Each front corner of a power chair's seat needs a holder for an ultrasonic sensor that watches for steps ahead. One design should serve left and right; 400 a year.

The sensor is 40 mm in diameter and 14 mm long, with a 3 mm lead at its back. Its axis must lie 53 mm outboard of the seat rail's outer face, level with the rail's slot, and its front 6 mm ahead of the rail's end, looking straight forward.

The rail has a lengthwise slot, 8.2 mm wide between lips 3 mm thick. A slot nut M5 sits 12 mm behind the rail's end. An armrest foot begins 95 mm behind that end. The lead arrives from below, close to the rail.

Expect rain, and knocks from door frames; the sensor mustn't turn out of line.

A hollow arm with a socket at its end would need cores from several sides in a mould. At 400 a year I sinter it in nylon, which is also tough.

The front is a 50 mm barrel with a 40.2 mm bore, 17 mm deep, into which the sensor is glued. Behind it a hollow body with 2.5 mm walls reaches 53 mm back to the rail.

A 5 mm foot takes one M5 screw into the slot nut. One screw alone would let the pod swing, so a 7.8 mm tongue lies in the slot behind it. The screw goes in through the empty barrel and a 9 mm hole, and the key follows through a 5 mm hole in the outer wall.

The foot alone would be too weak for door frames. A sideways knock on the barrel's front rim acts 34 mm ahead of the foot's root, and that section of 26 x 5 mm breaks at about 150 N (108 mm³ x 48 MPa / 34 mm); a chair with its rider strikes far harder. So two 4 mm ribs join foot and barrel along the foot's whole length, one on each side of the screw and 18 mm apart. They are about 25 mm high, and even without the foot's help they bear about 1180 N there (833 mm³ x 48 MPa / 34 mm). A chair driven into a frame at speed can still strike harder and break the pod, so it must be looked at after such a hit.

The shape is the same above and below its middle. Turned over, it fits the other side, and so the 5 mm lead hole goes through both walls: one is always underneath. That hole alone wouldn't drain the pod fully, as the floor inside lies 2 mm lower further from the rail, and water would stand there behind the sensor. So another 5 mm hole goes through both walls, 40 mm from the rail and 8 mm from the pod's rear face.

The part in CadQuery (millimetres):

```python
"""Sensor pod."""

import math
import cadquery as cq

CLEAR = {3: 3.4, 4: 4.5, 5: 5.5, 6: 6.6, 8: 9}  # ISO 273 medium
RAIL_X = 185
RAIL_W = 25
RAIL_S = (56, 420)
SENSOR_X, SENSOR_S = 263, (48, 112)


def panel(x0, x1, y0, y1, z0, z1):
    return cq.Workplane("XY").box(x1 - x0, y1 - y0, z1 - z0, centered=False).translate((x0, y0, z0))


def rod(x0, x1, z, d):
    plane = cq.Plane(origin=(x0, 0, z), xDir=(0, 1, -1), normal=(1, 0, 0))
    return cq.Workplane(plane).circle(d / 2).extrude(x1 - x0)


def trunk(x0, x1, r, w, z0, z1):
    """The pod's section below the barrel's axis: sides r from the middle, rounded in about z = 26 to a foot w from it."""
    a = math.acos(w / r)
    low = 26 - r * math.sin(a)
    mid_y, mid_z = r * math.cos(a / 2), 26 - r * math.sin(a / 2)
    return (
        cq.Workplane("YZ", origin=(x0, 0, 0))
        .moveTo(-r, z1)
        .lineTo(-r, 26)
        .threePointArc((-mid_y, mid_z), (-w, low))
        .lineTo(-w, z0)
        .lineTo(w, z0)
        .lineTo(w, low)
        .threePointArc((mid_y, mid_z), (r, 26))
        .lineTo(r, z1)
        .close()
        .extrude(x1 - x0)
    )


def drill(x, z, d, depth):
    return cq.Workplane("XY", origin=(x, 0, z)).circle(d / 2).extrude(-depth)


SENSOR_D = 40


def make_sensor_pod():
    """Symmetrical about its middle, y = 0, which is the slot's. X runs to the rear, with the rail's end at x = 56, and z = 0 is the rail's outer face."""
    z, (front, rear) = SENSOR_X - RAIL_X - RAIL_W, SENSOR_S
    body = (
        rod(front, rear, z, 50)
        .union(trunk(front + 34, rear, 25, 22, 0, z))
        .faces(">X")
        .edges()
        .fillet(2)
    )
    body = body.union(panel(RAIL_S[0] + 2, front + 34, -13, 13, 0, 5))
    for y in (-13, 9):  # ribs from the foot to the barrel, whose bore trims them
        body = body.union(panel(RAIL_S[0] + 2, front + 34, y, y + 4, 5, z))
    body = body.union(panel(front + 34, rear - 3, -3.9, 3.9, -2.8, 0))

    body = body.cut(rod(front, front + 17, z, SENSOR_D + 0.2))
    cavity = rod(front + 17, rear - 2.5, z, 45).union(
        trunk(front + 36.5, rear - 2.5, 22.5, 19.5, 3, z)
    )
    body = body.cut(cavity)
    body = body.cut(  # for the lead, and a drain
        cq.Workplane("XZ")
        .pushPoints([(rear - 14, 14), (rear - 8, 40)])
        .circle(5 / 2)
        .extrude(25, both=True)
    )
    body = body.cut(drill(SENSOR_SCREW, z + 25, 5, 10))  # for the key
    body = body.cut(drill(SENSOR_SCREW, z, 9, z - 5))
    return body.cut(drill(SENSOR_SCREW, 5, CLEAR[5], 5))


SENSOR_SCREW = 68

result = make_sensor_pod()
```
